This pin carries the swinging arm of a window regulator and takes the torque of its balance spring.

Depths are from the front face of the base plate, which is 2 mm thick with a 16.2 mm hole. Behind it the pin must hold a 4 mm sector and a 2.3 mm arm, both with 11.15 mm square holes, and turn with them. The sector's front face should run 2.2 mm behind zero, so that the plate has 0.2 mm of play. In front, the inner end of a spiral spring is fixed to the pin. Its strip is 2 mm thick and 15 mm wide, and lies from 4.7 to 19.7 mm ahead of zero, parallel to a side of the square.

The spring gives up to 8.5 N m. At motor stall the radial load is about 1.8 kN. The pin swings 90 degrees and is greased once. 100,000 a year.

Every step lies on one axis, which suits cold heading: C10C steel, headed with its square, slotted, then phosphated so that it holds grease.

The bearing is a 16 mm shank in the plate's 16.2 mm hole. At stall it carries 1800 / (16 x 2) = 56 MPa. That is high for a plain bearing, but the motion is slow and short. A 24 mm flange, 4 mm thick, lies on the front of the plate, and the sector lies behind it. Together they trap the plate and keep the pin from tipping.

Behind the shoulder an 11 mm square runs through sector and arm and keys both. Its end is staked into a 16 mm head, 1.5 mm high, so no nut can work loose.

The spring needs no hook here. A slot 2.15 mm wide and 16 mm deep takes its straight inner leg, and two lips at the slot's mouth are driven over the strip to keep it in.

The part in CadQuery (millimetres):

```python
"""Main pivot. +Z points to the front, and Z = 0 lies 0.5 mm behind the plate's front face, the brief's zero."""

import cadquery as cq

SLIP = 0.15
PLAY = 0.2
BASE_T = 2
WELL_DEPTH = 1.5
ARM_T = 2.3
SECTOR_T = 4
SPRING_T = 2
PIVOT_D = 16
SPRING_W, SPRING_Z = 15, 5.2
SLOT_W = SPRING_T + SLIP
SLOT_LIP, PIVOT_TOP = (6, 0.7, 0.9), SPRING_Z + SPRING_W + 1
PIVOT_FLANGE = (24, 4)
SQUARE = (11, 11, 1.5)
STAKE = (16, 1.5)
SECTOR_Z = -WELL_DEPTH - PLAY - SECTOR_T
LOW = (True, True, False)


def turned(profile):
    """A solid of revolution about Z, from (radius, z) corners."""
    return cq.Workplane("XZ").polyline(profile).close().revolve(360, (0, 0), (0, 1))


def rivet_head(d, height, z):
    return turned([(0, z - height), (d / 2 - height, z - height), (d / 2, z - height / 3), (d / 2, z), (0, z)])


def slot_lips(apart):
    return (
        cq.Workplane("XY", origin=(0, 0, PIVOT_TOP - SLOT_LIP[2]))
        .pushPoints([(0, -apart / 2), (0, apart / 2)])
        .box(*SLOT_LIP, centered=LOW)
    )


staked = True

shoulder = SECTOR_Z + SECTOR_T
pivot = (
    cq.Workplane("XY", origin=(0, 0, BASE_T - WELL_DEPTH))
    .circle(PIVOT_FLANGE[0] / 2)
    .extrude(PIVOT_FLANGE[1])
)
pivot = pivot.union(
    cq.Workplane("XY", origin=(0, 0, shoulder)).circle(PIVOT_D / 2).extrude(PIVOT_TOP - shoulder)
)
pivot = pivot.cut(
    cq.Workplane("XY", origin=(0, 0, SPRING_Z)).box(2 * PIVOT_D, SLOT_W, PIVOT_TOP, centered=LOW)
)
if staked:  # the slot's lips are driven over the spring
    pivot = pivot.union(slot_lips(SLOT_W - SLOT_LIP[1])).cut(slot_lips(2 * SLOT_W))

# keys sector and arm
square = (
    cq.Workplane("XY", origin=(0, 0, shoulder))
    .rect(SQUARE[0], SQUARE[1])
    .extrude(-SECTOR_T - ARM_T)
    .edges("|Z")
    .fillet(SQUARE[2])
)
pivot = pivot.union(square).union(rivet_head(*STAKE, SECTOR_Z - ARM_T))

result = pivot
```
